Datum: the axis of one of two parallel carbon tubes, each 28 mm outside with a 2 mm wall, and 170 mm apart, which form a robot's forearm.

- Fixes a flat cross-web to the tube, so that the pair can't lozenge sideways.
- The web is 8 mm thick. Its inner face lies 14.5 mm outward from the axis, and its edge is 24 mm from the axis towards the other tube.
- The web has two M5 threads per clamp, 33 mm towards the other tube and 13 mm apart along it.
- Load: about 75 N along the tube per clamp.
- The tube must not be drilled or crushed.
- On the side away from the other tube, 19 mm from the axis, an M4 thread takes a cable clip or a soft-tipped set screw.
- 2400 a year.

The same two M5 screws can pinch the tube and hold the web, so the clamp has one slit lug, 22.5 mm thick, right under the web. The screws enter from the far jaw, cross the 2 mm slit and end in the web's threads.

The bore is 28.05 mm and 25 mm long, to spread the grip. At 1 N m each screw pulls about 1 kN. The clamp hinges on the wall opposite the slit, 16.5 mm from the axis, and the screws stand 49.5 mm from that hinge, so their 2 kN presses the tube with up to 6 kN. With friction of 0.15 on both halves that holds some 1.8 kN, well over the 75 N asked. Over the bore it makes 8.6 N/mm², or 60 N/mm² of compression round the tube's 2 mm wall, where carbon laminate bears over 100 N/mm² even across its fibres. An uneven grip adds bending to that, so the torque stays at 1 N m.

The jaw under the heads is 7 mm thick and the one against the web 13.5 mm, so the thin one bends and the web's seat stays put. The body stands 8 mm above that seat, level with the web's outer face. The side with the M4 thread has 5 mm of wall. It is milled from 6061, with rounded corners and chamfered end edges.

The model, in CadQuery:

```python
"""Brace clamp."""

import cadquery as cq

LEAD_IN = 0.5
CLEAR = {4: 4.5, 5: 5.5, 6: 6.6, 10: 11}
BOTH = (-1, 1)

LARGE_TUBE = 28
CLAMP_W, CLAMP_L, CLAMP_EDGE = 45, 25, 1.5
CLAMP_HALF, CLAMP_R, CLAMP_LUG, CLAMP_JAW, CLAMP_FILLET, CLAMP_SLIT = 19, 6, 41, 8, 4.5, 2
CLAMP_SCREW_Y, CLAMP_SCREW_PITCH = 33, 13
WEB_T = 8
WEB_FACE = CLAMP_W / 2 - WEB_T
CLAMP_BORE = LARGE_TUBE + 0.05
CLAMP_THREAD = 4


def clamp_blank():
    half, lug_root = CLAMP_W / 2, CLAMP_HALF + CLAMP_FILLET
    blank = (
        cq.Workplane("XY", origin=(0, 0, -CLAMP_L / 2))
        .polyline([
            (-half, -CLAMP_HALF), (half, -CLAMP_HALF), (half, CLAMP_HALF), (WEB_FACE, CLAMP_HALF), (WEB_FACE, CLAMP_LUG),
            (-CLAMP_JAW, CLAMP_LUG), (-CLAMP_JAW, lug_root), (-half, CLAMP_HALF / 2),
        ])
        .close()
        .extrude(CLAMP_L)
    )
    blank = blank.edges("|Z").filter(lambda e: e.Center().y < CLAMP_HALF - 1).fillet(CLAMP_R)
    blank = (
        blank.edges("|Z")
        .filter(lambda e: abs(e.Center().x) < WEB_FACE + 1 and CLAMP_HALF - 1 < e.Center().y < lug_root + 1)
        .fillet(CLAMP_FILLET)
    )
    return (
        blank.edges("|Z")
        .filter(lambda e: e.Center().y > CLAMP_LUG - 1 or (e.Center().x > half - 1 and e.Center().y > CLAMP_HALF - 1))
        .fillet(2 * CLAMP_EDGE)
    )


clamp = clamp_blank().faces("|Z").edges().chamfer(CLAMP_EDGE)

# The tube's seat gets a lead-in.
clamp = (
    clamp.copyWorkplane(cq.Workplane("XY", origin=(0, 0, CLAMP_L / 2)))
    .cskHole(CLAMP_BORE, CLAMP_BORE + 2 * LEAD_IN, 90)
)
clamp = (
    clamp.copyWorkplane(cq.Workplane("YZ", origin=(WEB_FACE, CLAMP_SCREW_Y, 0)))
    .pushPoints([(0, s * CLAMP_SCREW_PITCH / 2) for s in BOTH])
    .hole(CLEAR[5])
)
clamp = (
    clamp.copyWorkplane(cq.Workplane("XZ", origin=(0, -CLAMP_HALF, 0)))
    .hole(CLAMP_THREAD, CLAMP_HALF - LARGE_TUBE / 2 + 0.5)
)
clamp = clamp.cut(cq.Workplane("XY").box(CLAMP_SLIT, 2 * CLAMP_LUG, CLAMP_L, centered=(True, False, True)))

result = clamp
```
